A tall mast looks at shop shelves through this flat front cover, 200 a year. Heights are from the floor, sideways positions from the mast's centre. Ten 30 mm lenses with 24 mm glass stand at +65 mm, from 405 mm up at a pitch of 157; twenty-four 22 mm lamps at −80 mm, from 375 mm up at a pitch of 60; a range finder needs a 36 mm square at 1,900 mm. M5 posts on an aluminium column stand at +20 mm, at 330, 700, 1,100, 1,450 and 1,800 mm. Aluminium edge rails at ±118 mm have M3 threads at 825, 1,195, 1,565 and 1,935 mm. Two short rails, with threads at 312 and 732 mm, carry side pieces that must move with the face. The cover fits between walls 254 mm apart, from 270 mm up to a roof that peaks at 1,997 mm and falls 3° each way. The roof belongs to ABS covers that are clamped to the column at 1,295 mm; under the face's lower edge there is free room. Temperature may differ from assembly by 40 K.

A plastic face of 1.7 m on an aluminium column has one real problem: over 40 K, ABS outgrows aluminium by 2.7 mm a metre. Fixed at both ends, it would bow in front of the lenses.

So it is clamped at one place, the post at 1,100 mm, by a plain 5.5 mm hole. Every other post has an upright slot for a shoulder screw, and the slots lengthen with distance: at 1,800 mm the face moves 1.9 mm, and the slot allows 2 mm either way. The long rails get slots by the same rule. Each short rail has a round hole at 312 mm, which carries the side piece along, and a slot at 732 mm.

At the top the face rises 2.4 mm and the roof 1.9 mm, which would leave under 0.1 mm of a 0.6 mm gap. That is too little under a formed cover, so the top lies 1.1 mm below the roof, and about 0.6 mm is left over 40 K.

The shape is flat with many holes, so it is routed from 3 mm black ABS and needs no bend. A laser would melt the edges and give off toxic fumes. It is 253.2 mm wide, with a top that follows the roof. Lens holes are 32 mm and lamp holes 24 mm, 1 mm larger all round than what looks through them. Over 40 K the furthest holes shift by 2 mm: the lenses' glass still clears the rim by 2 mm, and the end lamps lose 1 mm at one edge, about 4% of their light. The range finder's opening shifts by 2.2 mm, and at a height of just 36 mm it would cover that much of the view. So it is 42 mm high, which leaves 0.8 mm to spare either way, and 38 mm wide with 2 mm corners, so that the corners of the 36 mm square stay clear too.

The part in build123d (millimetres):

```python
"""Optical face. Z is the height from the floor, Y the sideways position; X = 0 lies 280 mm behind the face."""

import math
from build123d import *

WALL = 3
HEIGHT = 2000
MAST_OUT = 283
MAST_HALF = 130
MAST_DRAFT = 3
MAST_EDGE = 10
FACE_X = MAST_OUT - WALL
CAMERA_Y, CAMERA_Z = 65, [405 + 157 * k for k in range(10)]
LAMP_Y, LAMP_PITCH, LAMP_LOW, LAMPS, LAMP_BOARDS = -80, 60, 375, 4, 6
SLOT = 20
FACE_POST_Z, RAIL_Y, UPPER_RAIL, LOWER_RAIL = (330, 700, 1100, 1450, 1800), 118, (1380, 1160, 4), (522, 470, 2)  # rails: centre, length, screws
GROWTH = 0.0027
FACE_FIXED = FACE_POST_Z[2]
FACE_SLIDES = [z for z in FACE_POST_Z if z != FACE_FIXED]
SHOULDERS = {3: (4, 7, 1.3, 4), 4: (8, 13, 3, 6), 5: (6, 12, 2, 7)}
SHOULDER_PLAY = 0.4
RANGER_Z = 1900
FLOOR_Z = 270
CLEAR = {3: 3.4, 4: 4.5, 5: 5.5, 6: 6.6, 8: 9}
CUT = Mode.SUBTRACT
BOTH = (-1, 1)


def growth_slot(d, y, z, fixed):
    """The slot for a shoulder screw of that thread: the further from the fixed height, the longer."""
    with BuildSketch() as s, Locations((y, z)):
        SlotCenterToCenter(math.ceil(2 * GROWTH * abs(z - fixed)), SHOULDERS[d][0] + SHOULDER_PLAY, rotation=90)
    return s.sketch


def rail_screws(rail):
    centre, long, count = rail
    return [centre + (long - 50) * (k / (count - 1) - 0.5) for k in range(count)]


half, top = MAST_HALF - WALL - 0.4, HEIGHT - WALL - 1.1  # over 40 K, the top rises 0.5 mm more than the roof
eave = top - half * math.tan(math.radians(MAST_DRAFT))
with BuildPart() as p:
    with BuildSketch(Plane.YZ.offset(FACE_X)) as s:
        Polygon((-half, FLOOR_Z), (half, FLOOR_Z), (half, eave), (0, top), (-half, eave), align=None)
        fillet(s.vertices().group_by(Axis.Y)[1], MAST_EDGE - WALL)
        with Locations([(CAMERA_Y, z) for z in CAMERA_Z]):
            Circle(16, mode=CUT)
        with Locations([(LAMP_Y, LAMP_LOW + k * LAMP_PITCH) for k in range(LAMPS * LAMP_BOARDS)]):
            Circle(12, mode=CUT)
        with Locations((0, RANGER_Z)):
            RectangleRounded(38, 42, 2, mode=CUT)  # keeps a 36 mm square clear while the face moves 2.2 mm up or down
        with Locations((SLOT, FACE_FIXED)):
            Circle(CLEAR[5] / 2, mode=CUT)
        for z in FACE_SLIDES:
            add(growth_slot(5, SLOT, z, FACE_FIXED), mode=CUT)
        for z in rail_screws(UPPER_RAIL):
            add([growth_slot(3, end * RAIL_Y, z, FACE_FIXED) for end in BOTH], mode=CUT)
        low, high = rail_screws(LOWER_RAIL)  # each side piece rides on its low screw; the slot above lets the face outgrow the aluminium rail
        with Locations([(end * RAIL_Y, low) for end in BOTH]):
            Circle((SHOULDERS[3][0] + SHOULDER_PLAY) / 2, mode=CUT)
        add([growth_slot(3, end * RAIL_Y, high, low) for end in BOTH], mode=CUT)
    extrude(amount=WALL)

result = p.part
```
